The top of a drone motor's rotor joins the propeller to the shaft and a ring of magnets, at up to 27,500 rpm. Depths are measured down from the propeller face.

- Propeller holder: two M2 screws 10 mm apart, entering 1.6 to 2.1 mm. On the same line it has holes for two pins, 1 mm across and 1 mm high, 15.5 mm apart.
- Steel ring: 18 mm outside, 16.4 mm bore, upper end at depth 3.7.
- Twelve arc magnets, 3 mm wide and 1 mm thick, lie against the ring's bore, upper ends at 4.4.
- Shaft: 2.018 to 2.024 mm, ending flush with the face.
- A shim on the upper bearing's 2.9 mm inner ring has its top at 4.0.
- Fixed coils reach up to depth 2.7, between radii 4.1 and 6.4 mm.
- Loads: 3 N upward, 20.5 mN·m.
- Cooling air must get out. Keep it light.
- Quantity: 200,000 a year.

Low mass points to aluminium, 6061-T6. The shaft bore and ring seat must share one axis at 27,500 rpm, so both are turned from bar in one chucking; pins, pockets and vents are milled afterwards.

The plate is 2.2 mm thick, enough for the longest screw, and clears the coils by almost 0.5 mm. A hub carries the shaft bore down to 3.97 mm, for a longer grip. Its end narrows to 3 mm so that it bears through the shim on the inner ring.

The ring presses onto a 16.42 mm spigot, 0.02 mm tight. Below it a 16.36 mm pilot guides the ring on and leaves a 0.02 mm bond line. Twelve pockets, 3.06 mm wide and 1.8 mm deep, cut through the pilot into the spigot, where they space the magnets and stop their ends.

Two kidney vents leave a solid bridge for threads and pins. The pins taper to 0.6 mm; their 0.15 mm root radius needs chamfered holes in the holder.

CAD program (CadQuery, mm):

```python
"""Bell cap. Z counts up from the motor's mounting face; the propeller face, from which the brief measures depths, is at z = 15."""

from math import radians, tan
import cadquery as cq

MOTOR_D = 18
HEIGHT = 15
EDGE = 0.15  # chamfer of the top rim and the vents
SEAM = 0.1  # chamfer at the seams of the side wall
LEAD_IN = 0.15  # chamfer of the seats
GLUE = 0.02  # bond line
THREAD_D = 2
THREAD_MOUTH = 2.2
CORE_H = 6
CORE_Z = 4.8
CORE_TOP = CORE_Z + CORE_H
RING_TOP = 11.3
RING_BORE = 16.4
MAGNETS, MAGNET_ANGLE = 12, 97
MAGNET_W = 3
MAGNET_L, MAGNET_Z = 5.5, 5.1  # level with the middle of the core
MAGNET_TOP = MAGNET_Z + MAGNET_L
SHIM_T = 0.2
END_PLAY = 0.03
CAP_PLATE, CAP_BORE = 2.2, 15.3
SPIGOT_D, SPIGOT_L = RING_BORE + 0.02, 1.2  # the ring's press seat
PILOT_D, PILOT_L = RING_BORE - 2 * GLUE, 1.3  # guides the ring onto the seat and is bonded in it
SPIGOT_Z = RING_TOP - SPIGOT_L
PILOT_Z = SPIGOT_Z - PILOT_L
POCKET_W = MAGNET_W + 0.06  # pockets in pilot and spigot space the magnets and stop them
HUB_D, HUB_FACE_D, HUB_Z = 5, 3, CORE_TOP + SHIM_T + END_PLAY
HUB_BORE, SHAFT_MOUTH = 2, 2.3
PROP_HOLES, PIN_SPAN, PIN_D, PIN_H = 10, 15.5, 1, 1  # the pins locate the propeller's holder; its two screws carry the torque
PIN_TIP_D, PIN_TIP_ANGLE, PIN_ROOT_R = 0.6, 60, 0.15
PIN_TIP_L = (PIN_D - PIN_TIP_D) / 2 / tan(radians(PIN_TIP_ANGLE / 2))
VENT_OUTER_R, VENT_HUB_R, VENT_TIP_R, VENT_ROOT_R = 7.6, 4, 1, 1.5
VENT_APEX, VENT_SLOPE = 1.4, 20  # the vent's straight edges, drawn on until they meet


def vent_cutter():
    """The kidney vent on +y."""
    rise = VENT_APEX + MOTOR_D * tan(radians(VENT_SLOPE))
    plate = cq.Workplane("XY", origin=(0, 0, HEIGHT - CAP_PLATE))
    wedge = (
        plate.polyline([(0, VENT_APEX), (MOTOR_D, rise), (0, MOTOR_D), (-MOTOR_D, rise)])
        .close()
        .extrude(CAP_PLATE)
    )
    vent = (
        cq.Workplane("XY", origin=(0, 0, HEIGHT - CAP_PLATE))
        .circle(VENT_OUTER_R)
        .circle(VENT_HUB_R)
        .extrude(CAP_PLATE)
        .intersect(wedge)
    )
    vent = vent.edges("|Z").filter(lambda e: abs(e.Center().x) > VENT_HUB_R).fillet(VENT_TIP_R)
    return vent.edges("|Z").filter(lambda e: abs(e.Center().x) < VENT_HUB_R).fillet(VENT_ROOT_R)


# Side band, spigot and pilot, with room for the coil ends, and the hub
cap = (
    cq.Workplane("XZ")
    .polyline(
        [
            (0, HUB_Z),
            (HUB_FACE_D / 2, HUB_Z),
            (HUB_D / 2, HUB_Z + (HUB_D - HUB_FACE_D) / 2),
            (HUB_D / 2, HEIGHT - CAP_PLATE),
            (CAP_BORE / 2, HEIGHT - CAP_PLATE),
            (CAP_BORE / 2, PILOT_Z),
            (PILOT_D / 2 - LEAD_IN, PILOT_Z),
            (PILOT_D / 2, PILOT_Z + LEAD_IN),
            (PILOT_D / 2, SPIGOT_Z - LEAD_IN),
            (SPIGOT_D / 2, SPIGOT_Z),
            (SPIGOT_D / 2, RING_TOP),
            (MOTOR_D / 2 - SEAM, RING_TOP),
            (MOTOR_D / 2, RING_TOP + SEAM),
            (MOTOR_D / 2, HEIGHT),
            (0, HEIGHT),
        ]
    )
    .close()
    .revolve(360, (0, 0), (0, 1))
)

# Magnet pockets with their lead-in
flank = [(POCKET_W / 2 + LEAD_IN, PILOT_Z), (POCKET_W / 2, PILOT_Z + LEAD_IN), (POCKET_W / 2, MAGNET_TOP)]
pocket = (
    cq.Workplane("YZ")
    .polyline(flank + [(-y, z) for y, z in reversed(flank)])
    .close()
    .extrude(MOTOR_D / 2)
)
for i in range(MAGNETS):
    cap = cap.cut(pocket.rotate((0, 0, 0), (0, 0, 1), MAGNET_ANGLE + i * 360 / MAGNETS))

# Vents
vent = vent_cutter()
cap = cap.cut(vent).cut(vent.rotate((0, 0, 0), (0, 0, 1), 180))
cap = cap.faces(">Z").edges().chamfer(EDGE)

# Shaft seat, propeller threads and locating pins
cap = (
    cap.copyWorkplane(cq.Workplane("YX", origin=(0, 0, HUB_Z)))
    .pushPoints([(0, 0)])
    .cskHole(HUB_BORE, HUB_BORE + 2 * LEAD_IN, 90, CAP_PLATE)
)
cap = (
    cap.copyWorkplane(cq.Workplane("XY", origin=(0, 0, HEIGHT)))
    .pushPoints([(0, 0)])
    .cskHole(HUB_BORE, SHAFT_MOUTH, 90, CAP_PLATE)
)
cap = (
    cap.copyWorkplane(cq.Workplane("XY", origin=(0, 0, HEIGHT)))
    .pushPoints([(PROP_HOLES / 2, 0), (-PROP_HOLES / 2, 0)])
    .cskHole(THREAD_D, THREAD_MOUTH, 90, CAP_PLATE)
)
pin = (
    cq.Workplane("XZ")
    .polyline(
        [
            (0, HEIGHT),
            (PIN_D / 2, HEIGHT),
            (PIN_D / 2, HEIGHT + PIN_H - PIN_TIP_L),
            (PIN_TIP_D / 2, HEIGHT + PIN_H),
            (0, HEIGHT + PIN_H),
        ]
    )
    .close()
    .revolve(360, (0, 0), (0, 1))
)
for x in (PIN_SPAN / 2, -PIN_SPAN / 2):
    cap = cap.union(pin.translate((x, 0, 0)))
cap = (
    cap.edges("%CIRCLE")
    .filter(lambda e: abs(e.Center().z - HEIGHT) < 1e-4 and e.radius() < THREAD_D / 2)
    .fillet(PIN_ROOT_R)
)

result = cap
```
